This shaft couples a gearmotor to a small rotary valve and reports the valve's position. Distances are forward from the gearmotor's mounting face.

The motor's shaft is 6 across with a 0.5 flat and ends at 20. A thrust bearing, 14 across, presents its front race at 8. The valve's drive cap has a shoulder at 32 and, from there back to 26, a spigot 8.8 across with a slot 3 wide and 6 deep, 0.5 off centre. The cap creeps 1.5 forward as the valve wears. A spring of 9.1 bore pushes on that shoulder with 35 N when 12 long, and our part backs it.

An optical switch stands beside the shaft at 18, with a 3.2 gap. Its prongs end 11 from the axis and its beam is at 13.9. It must see three positions 120° apart and recognise the first, where the cap's slot lies off centre toward the switch. The surrounding bore is 32. A key reaches in from above at 12.

Torque is 0.33 N m, 0.44 at peak; 400 a year.

One turned piece can be coupling, spring seat and index disc at once, which keeps their angles fixed. I use anodised 6061; the loads are small.

The hub is 13 across, from 8 to 20. It is bored 6.02 for the motor's shaft and takes an M3 set screw at 12. Its rear end lies on the bearing and its front backs the spring, so the 35 N passes straight through it. A stem of 8.8 centres the spring.

The stem ends in a tang 2.94 thick and 6 long, 0.5 off centre like the slot, so it enters one way only. It engages by 5.2 when new and 3.7 when worn. At 0.33 N m the flanks then see about 7 MPa.

The disc is 31 across: 1.6 past the beam and 0.5 inside the bore. At 1.2 thick it has 1 mm of air on each side. One slot is 5 wide and marks the first position; the others are 2.5. Tang and slots are milled in one set-up.

The part in build123d (millimetres):

```python
"""Valve shaft. Couples gearbox and drive cap, backs the spring, and carries the index disc with one slot for each of the three positions.

z points to the rear, and the gearmotor's mounting face lies at z = 40: a distance d forward from it is z = 40 - d.
In the first position x points to the optical switch and y up.
"""

from math import radians, tan
from build123d import *

TANG = (3, 6)
TANG_OFFSET = 0.5
TANG_LEAD = 0.5
MOUNT_END = 40
GEAR_SHAFT = 6
GEAR_SHAFT_LENGTH = 20
DISC_X, DISC_D, DISC_T, DISC_SLOTS = 22, 31, 1.2, (5, 2.5, 2.5)  # the rim covers the switch's whole lens; the wide slot marks the first position
HUB_D, HUB_END, HUB_SCREW_X = 13, 32, 28


def lathe_body(profile, mode=Mode.ADD):
    """Revolves corners (diameter, z) about z."""
    revolve(Face(Wire.make_polygon([(d / 2, 0, z) for d, z in profile])), Axis.Z, mode=mode)


def point(d):
    """Length of the point of a 118 degree drill."""
    return d / 2 / tan(radians(59))


class SteppedHole(BasePartObject):
    """A hole from corners (diameter, depth), cut at the current locations."""

    def __init__(self, *steps):
        corners = [(0, 0, 0), *((d / 2, 0, -deep) for d, deep in steps)]
        if steps[-1][0]:
            corners.append((0, 0, -steps[-1][1]))
        super().__init__(Solid.revolve(Face(Wire.make_polygon(corners)), 360, Axis.Z), mode=Mode.SUBTRACT)


TANG_ROOT = 14.8
STEM_D, HUB_START, DISC_ROOT = 8.8, 20, 11
TANG_END = TANG_ROOT - TANG[1]
TANG_T = TANG[0] - 0.06
VALVE_SHAFT_PROFILE = [(0, TANG_END), (STEM_D - 0.6, TANG_END), (STEM_D, TANG_END + 0.3), (STEM_D, HUB_START),
                       (HUB_D, HUB_START), (HUB_D, DISC_X - DISC_T / 2), (DISC_D, DISC_X - DISC_T / 2), (DISC_D, DISC_X + DISC_T / 2),
                       (HUB_D, DISC_X + DISC_T / 2), (HUB_D, HUB_END - 0.3), (HUB_D - 0.6, HUB_END), (0, HUB_END)]
HUB_BORE_DEEP = HUB_END - (MOUNT_END - GEAR_SHAFT_LENGTH) + 0.5

with BuildPart() as shaft:
    lathe_body(VALVE_SHAFT_PROFILE)
    with Locations((0, 0, HUB_END)):
        bore, pilot = GEAR_SHAFT + 0.02, GEAR_SHAFT - 0.2
        SteppedHole((bore + 0.6, 0), (bore, 0.3), (bore, HUB_BORE_DEEP), (pilot, HUB_BORE_DEEP), (pilot, HUB_BORE_DEEP + 0.6), (0, HUB_BORE_DEEP + 0.6 + point(pilot)))
    with BuildSketch(Plane.XZ):
        with Locations((TANG_OFFSET, TANG_END)):
            Rectangle(2 * STEM_D, TANG[1], align=(Align.CENTER, Align.MIN))
            Rectangle(TANG_T, TANG[1], align=(Align.CENTER, Align.MIN), mode=Mode.SUBTRACT)
            with GridLocations(TANG_T, 0, 2, 1):
                RegularPolygon(TANG_LEAD, 4)
    extrude(amount=STEM_D, both=True, mode=Mode.SUBTRACT)
    with BuildSketch(Plane.XY.offset(DISC_X)):
        for n, width in enumerate(DISC_SLOTS):
            with Locations(Rot(0, 0, 120 * n) * Pos(DISC_ROOT + 4, 0)):
                RectangleRounded(8, width, 1.2)
    extrude(amount=DISC_T, both=True, mode=Mode.SUBTRACT)
    with Locations(Plane((0, HUB_D / 2, HUB_SCREW_X), z_dir=(0, 1, 0))):
        Hole(3 / 2, HUB_D / 2)

result = shaft.part
```
